- Rail car axle with a gearbox on it. Positions are from mid-axle; plus is the side away from the gearbox.
- Wheel hubs, bore 138: from ±720 outward to ±868. End caps: three M16 on an 84 circle.
- Bearings, bore 140: ±512.5 to ±607.5. Loose spacers, bore 140.3, fill the gap from there to the hubs.
- Shrunk rings, bore 143: -512.5 to -362.5 and +434.5 to +512.5.
- Gear, bore 151: -225 to -145. Gearbox bearings and seals, bore 150: within -290 to -10.
- Loads: 57.7 kN on each wheel, acting at 750; 50 kN sideways at the rail, either way, 355 below the axle; 9 kN m of drive torque.
- 12 a year. The lathe stops at 1,000 mm; a long-bed mill and a grinder are free.

Bending is worst under a bearing, at 560. The wheel load gives 57.7 x 0.19 = 11 kN m. A side load that pushes the wheel outward, as a check rail does, adds 50 x 0.355 = 17.8. On 140 mm that is 28.8 / 269 cm3 = 107 MPa, reversed every turn. Quenched and tempered 42CrMo4 suits it.

At 1,730 mm it is too long for the lathe, so it is milled to its steps from peeled bar and ground between centres. The grinder needs 90° centres, to match the sinks in the axle's ends: the usual 60° ones would bear only on the rim of the 11 mm hole.

The diameters climb inward, 138, 140, 143, 149, 150 and 151, so each part slides over every seat outside its own. Shrunk hubs, rings and gear get 0.17 of interference, wheel bearings 0.055 and gearbox bearings 0.025. A sharp shoulder would start a crack, so each step is a 15° cone with a 12 mm radius at its foot. The cones locate nothing: the shrunk rings are set to a gauge, and the bearings, then the spacers, then the hubs, stack up against them. A 5 mm lead-in at each end starts the hubs.

CAD program (build123d, mm):

```python
"""Driven axle."""

from math import acos, cos, radians, sin, tan
from build123d import *

AXLE_D, AXLE_HALF, HUB_X, CAP_PCD = 140, 865, 720, 84
HUB_BORE, COLLAR_BORE, AXLE_BODY, SEAT_RUNOUT = 138, 143, 149, 3  # each seat is larger than the one outside it
SEAT_CONE, SEAT_FILLET, AXLE_LEAD_IN = 15, 12, 5  # a cone with a rounded foot leads onto each seat
BEARING_FIT = 0.025
JOURNAL_FIT = 0.055
AXLE_SHRINK = 0.17  # of hubs and main gear: 1.2 per mille, to EN 13260
SIDE_X = 560
ARM_T = 95
ARM_IN = SIDE_X - ARM_T / 2
GEAR_X = -150
SLOW_WHEEL = (-75, 5)
GEAR_BORE = 151
GEAR_SEAT = GEAR_BORE + AXLE_SHRINK
OUTPUT_BEARING = (150, 210, 38)
CASE_FACE = 125
PITCH = {3: 0.5, 4: 0.7, 5: 0.8, 6: 1, 8: 1.25, 10: 1.5, 12: 1.75, 16: 2, 20: 2.5, 24: 3}
UNDER = (Align.CENTER, Align.CENTER, Align.MAX)
CUT = Mode.SUBTRACT
WAYS = {"+z": ((1, 0, 0), (0, 0, 1)), "-z": ((1, 0, 0), (0, 0, -1)), "+x": ((0, 1, 0), (1, 0, 0)),
        "-x": ((0, -1, 0), (-1, 0, 0)), "+y": ((-1, 0, 0), (0, 1, 0)), "-y": ((1, 0, 0), (0, -1, 0))}


def at(x=0, y=0, z=0, up="+z", turn=0):
    """A place whose own z points along `up`; laid on its side, its own y points upward."""
    return Location(Plane((x, y, z), *WAYS[up])) * Rot(0, 0, turn)


def polar(r, angle, about=(0, 0)):
    return about[0] + r * cos(radians(angle)), about[1] + r * sin(radians(angle))


def ring(pcd, count, first=0, about=(0, 0)):
    return [polar(pcd / 2, first + 360 * k / count, about) for k in range(count)]


def outline(points):
    """A face through corners (x, y); (x, y, r) is rounded, and (x, y, -c) chamfered."""
    corners = []
    for k, (x, y, *size) in enumerate(points):
        p = Vector(x, y)
        a, b = ((Vector(*points[i][:2]) - p).normalized() for i in (k - 1, (k + 1) % len(points)))
        half = acos(max(-1, min(1, a.dot(b)))) / 2
        if not size or not size[0]:
            corners.append([p])
        elif size[0] < 0:
            corners.append([p - a * size[0], p - b * size[0]])
        else:
            run = size[0] / tan(half)
            corners.append([p + a * run, p + (a + b).normalized() * size[0] * (1 / sin(half) - 1), p + b * run])
    edges = []
    for here, there in zip(corners, corners[1:] + corners[:1]):
        if len(here) > 1:
            edges.append(Edge.make_three_point_arc(*here) if len(here) == 3 else Edge.make_line(*here))
        if (here[-1] - there[0]).length > 1e-6:
            edges.append(Edge.make_line(here[-1], there[0]))
    face = Face(Wire(edges))
    return face if face.normal_at().Z > 0 else -face


def section(points):
    """The half section (r, z) of a round piece."""
    return Plane.XZ * outline(points)


def drill(d, depth, places):
    """Holes in the open part, each from its place down along that place's z."""
    with Locations(*places):
        Cylinder(d / 2, depth, align=UNDER, mode=CUT)


def tap(d, depth, places, pitch=None):
    """Blind tapped holes; the core runs three pitches deeper than the thread."""
    pitch = pitch or PITCH[d]
    drill(d, depth, places)
    drill(d - pitch, depth + 3 * pitch, places)


DISC_HUB_L = 150
COLLAR_L = 78
SHOULDERS = (DISC_HUB_L + SEAT_RUNOUT - ARM_IN, ARM_IN - COLLAR_L - SEAT_RUNOUT)  # disc hub and collar, the two shrunk rings, are set to a gauge; bearings, spacers and wheel hubs stop against them
GEAR_SPAN, GEARBOX_SPAN = (GEAR_X + SLOW_WHEEL[0] + 1, GEAR_X + SLOW_WHEEL[1] - 1), (GEAR_X - CASE_FACE - 20, GEAR_X + CASE_FACE + 20)
DRIVE_SEATS = [(OUTPUT_BEARING[0] + BEARING_FIT, GEARBOX_SPAN[0], GEAR_SPAN[0]), (GEAR_SEAT, *GEAR_SPAN), (OUTPUT_BEARING[0] + BEARING_FIT, GEAR_SPAN[1], GEARBOX_SPAN[1])]


def end_seats(shoulder):
    """(diameter, from, to) of the seats for collar, bearing and wheel hub, measured outward."""
    journal, wheel = ARM_IN - SEAT_RUNOUT, HUB_X - SEAT_RUNOUT
    return [(COLLAR_BORE + AXLE_SHRINK, abs(shoulder), journal), (AXLE_D + JOURNAL_FIT, journal, wheel), (HUB_BORE + AXLE_SHRINK, wheel, AXLE_HALF)]


def axle_steps(driven):
    body = [(AXLE_BODY, SHOULDERS[0], GEARBOX_SPAN[0]), *DRIVE_SEATS, (AXLE_BODY, GEARBOX_SPAN[1], SHOULDERS[1])] if driven else [(AXLE_BODY, *SHOULDERS)]
    return [*((d, -b, -a) for d, a, b in reversed(end_seats(SHOULDERS[0]))), *body, *end_seats(SHOULDERS[1])]


def axle_profile(driven):
    steps, slope = axle_steps(driven), tan(radians(SEAT_CONE))
    cones = []
    for (d, _, z), (next_d, *_) in zip(steps, steps[1:]):
        foot, top = (min(d, next_d) / 2, z, SEAT_FILLET), (max(d, next_d) / 2, z + (next_d - d) / 2 / slope)
        cones += [foot, top] if d < next_d else [top, foot]
    lead_in = [(steps[0][0] / 2, AXLE_HALF - AXLE_LEAD_IN), (steps[0][0] / 2 - AXLE_LEAD_IN * slope, AXLE_HALF)]
    return [*((r, -z) for r, z in reversed(lead_in)), *cones, *lead_in]


driven = True

with BuildPart() as shaft:
    revolve(section([(0, -AXLE_HALF), *axle_profile(driven), (0, AXLE_HALF)]))
    ends = [at(z=AXLE_HALF), at(z=-AXLE_HALF, up="-z")]
    tap(16, 32, [end * Pos(p) for end in ends for p in ring(CAP_PCD, 3)])
    drill(11, 29, ends)
    with Locations(*ends):  # the seat for the grinder's centre is sunk at 90 degrees, not 60
        Cone(0, 16, 16, align=UNDER, mode=CUT)

result = shaft.part
```
